Each wheel of a hand-pushed cart runs on two ball bearings, whose bore is larger than the axle bolt. One of these pieces sits in each bearing, from outside.

- Datum: the bearing's inner side face, on the axle line, with z outward.
- Bearing: 20 x 42 x 12 mm. Its inner ring is 27 mm across outside, and its outer ring begins at 27.6 mm.
- A spacer tube presses on the inner ring at z = 0.
- The fork's leg stands at z = 18.5 mm. The M12 bolt pulls leg, bearing and spacer tight together.
- Radial load: 417 N.
- The wheel must turn freely while the stack is tight.
- Dry, dusty floors; eight a year.

The job is to centre a 20 mm ring on a 12 mm bolt and to carry the clamping force from the fork into that ring alone. A flanged sleeve does both, turned from free-cutting steel bar and zinc-plated.

The sleeve is 19.98 mm across for a sliding fit, with a 12.2 mm bore, which leaves a wall of 3.9 mm. It stops 0.5 mm short of the spacer tube. If it touched the tube first, the bolt would clamp the sleeve and leave the bearing loose.

The collar fills the 6.5 mm between bearing and fork. At 26 mm across it covers most of the inner ring's face yet stays 0.8 mm inside the outer ring, so nothing rubs. A small chamfer leads the nose into the bearing.

The model, in build123d:

```python
"""Axle bush."""

import math
from build123d import *

FORK_GAP = 88
HUB_W, HUB_BEARING, AXLE_BORE, AXLE_COLLAR = 75, (20, 42, 12), 12.2, 26  # bearing 6004


def segments(points, closed=True):
    """Lines (start, end) and arcs (start, middle, end) through (u, v) points; a third number rounds that corner."""
    spots, ends = [Vector(p[0], p[1]) for p in points], []
    for k, p in enumerate(points):
        if len(p) < 3 or not p[2]:
            ends.append((spots[k],))
            continue
        a, b = (spots[k - 1] - spots[k]).normalized(), (spots[(k + 1) % len(spots)] - spots[k]).normalized()
        half = math.acos(a.dot(b)) / 2
        reach = p[2] / math.tan(half)
        ends.append((spots[k] + a * reach, spots[k] + (a + b).normalized() * (p[2] / math.sin(half) - p[2]), spots[k] + b * reach))
    out = []
    for here, there in zip(ends, ends[1:] + ends[:1] if closed else ends[1:]):
        out += [here] * (len(here) == 3) + [(here[-1], there[0])] * ((here[-1] - there[0]).length > 1e-6)
    return out


def outline(points, plane=Plane.XY):
    """A sketch inside those points."""
    with BuildSketch(plane) as sketch:
        with BuildLine():
            for s in segments(points):
                Line(*s) if len(s) == 2 else ThreePointArc(*s)
        make_face()
    return sketch.sketch


def turned(points, mode=Mode.ADD):
    """Revolves (radius, z) points about z."""
    revolve(outline(points, Plane.XZ), Axis.Z, mode=mode)


BUSH_SKIN = [(9.5, 0.5), (9.99, 1), (9.99, HUB_BEARING[2]), (AXLE_COLLAR / 2, HUB_BEARING[2]), (AXLE_COLLAR / 2, HUB_BEARING[2] + (FORK_GAP - HUB_W) / 2)]

with BuildPart() as part:
    turned([(AXLE_BORE / 2, BUSH_SKIN[0][1])] + BUSH_SKIN + [(AXLE_BORE / 2, BUSH_SKIN[-1][1])])

result = part.part
```
